This is the cover over the left half of a combat robot's body, keeping chips and opponents off batteries and wiring. One is needed.

Sizes run outward from the robot's middle (x), back from the front plate's face (y) and up from the floor. Supports lie at height 138: the outer rail, x 127 to 137; the inner rail, x 38 to 48, behind y 230; the front wall, x 41 to 69, y 31 to 39; a battery bar, x 36 to 139, y 158 to 186. M3 threads wait at (132, 120), (132, 198), (132, 276) and (43, 244).

The tyres' inner faces are at x 157; at this height they leave y 147 to 275 free. A side panel stands at x 198, y 166 to 256. A rear strip starts at y 302. The lifter moves within x 22, but its bolt heads reach x 27.1 up to y 40. Upside down, the floor is at height 150. An opponent may put 265 N on it.

A cover that gets hit should bend and recover, and it lies over live wiring, so I use polycarbonate. One flat piece is routed from 6 mm sheet without tooling. Its top at 144 stays 6 mm off the floor when the robot is upside down.

The worst place is the part that reaches out between the tyres, up to 61 mm beyond the outer rail. At its end 265 N gives 16 N m; over its 90 mm width that is 30 MPa, about half the yield strength.

The main edge stops at x 155, 2 mm short of the tyres, and a wing fills the space between them out to the side panel. The inner edge runs at x 27 and steps back to 39 at the front, clear of the bolt heads. There is also a small notch at y 187 to 206. Inner corners have a 3.5 mm radius, so that cracks don't start there.

The M3 heads sit in flat seats 2 mm deep; countersinks would wedge the sheet apart.

The part in CadQuery (millimetres):

```python
"""Left deck. z = 0 is its underside, which lies at height 138."""

import cadquery as cq

CLEAR = {3: 3.4, 4: 4.5, 5: 5.5, 6: 6.6, 8: 9.0}
CHAIN_PITCH = 9.525
AXLE_SPAN = 22  # links between the axles
FRONT_Y = 106.5
REAR_Y = FRONT_Y + AXLE_SPAN * CHAIN_PITCH
MID_Y = (FRONT_Y + REAR_Y) / 2
PANEL_T = 6
RAIL_T, INNER_X, OUTER_X = 10, 38, 127
INNER_MID, OUTER_MID = INNER_X + RAIL_T / 2, OUTER_X + RAIL_T / 2
CHANNEL_X, DECK_X, DECK_Y0, DECK_Y1, DECK_R = 27, 155, 30, 300.5, 3.5
DECK_GATE, DECK_NOTCH = (39, 44), (35, 187, 206)
DECK_SCREWS = [(OUTER_MID, 120), (OUTER_MID, 198), (OUTER_MID, 276), (INNER_MID, 244)]
PANEL_SEAT = {3: (6.5, 2), 4: (8.5, 2.5)}  # diameter and depth of the flat seat that sinks a screw's head
SIDE_X = 198
SIDE_W = 90

(gate_x, gate_y), (notch_x, notch_y0, notch_y1) = DECK_GATE, DECK_NOTCH
wing0, wing1 = MID_Y - SIDE_W / 2, MID_Y + SIDE_W / 2
corners = [(gate_x, DECK_Y0), (DECK_X, DECK_Y0), (DECK_X, wing0), (SIDE_X, wing0), (SIDE_X, wing1), (DECK_X, wing1), (DECK_X, DECK_Y1), (CHANNEL_X, DECK_Y1),
           (CHANNEL_X, notch_y1), (notch_x, notch_y1), (notch_x, notch_y0), (CHANNEL_X, notch_y0), (CHANNEL_X, gate_y), (gate_x, gate_y)]
hollow = [(DECK_X, wing0), (DECK_X, wing1), (notch_x, notch_y1), (notch_x, notch_y0), (gate_x, gate_y)]


def in_hollow(edge):
    """Whether an upright edge stands in one of the hollow corners."""
    return any((edge.Center() - cq.Vector(x, y, PANEL_T / 2)).Length < 0.01 for x, y in hollow)


d = 3

result = (
    cq.Workplane("XY")
    .polyline(corners)
    .close()
    .extrude(PANEL_T)
    .edges("|Z")
    .filter(in_hollow)
    .fillet(DECK_R)
    .faces(">Z")
    .workplane(origin=(0, 0, PANEL_T))
    .pushPoints(DECK_SCREWS)
    .cboreHole(CLEAR[d], PANEL_SEAT[d][0], PANEL_SEAT[d][1])
)
```
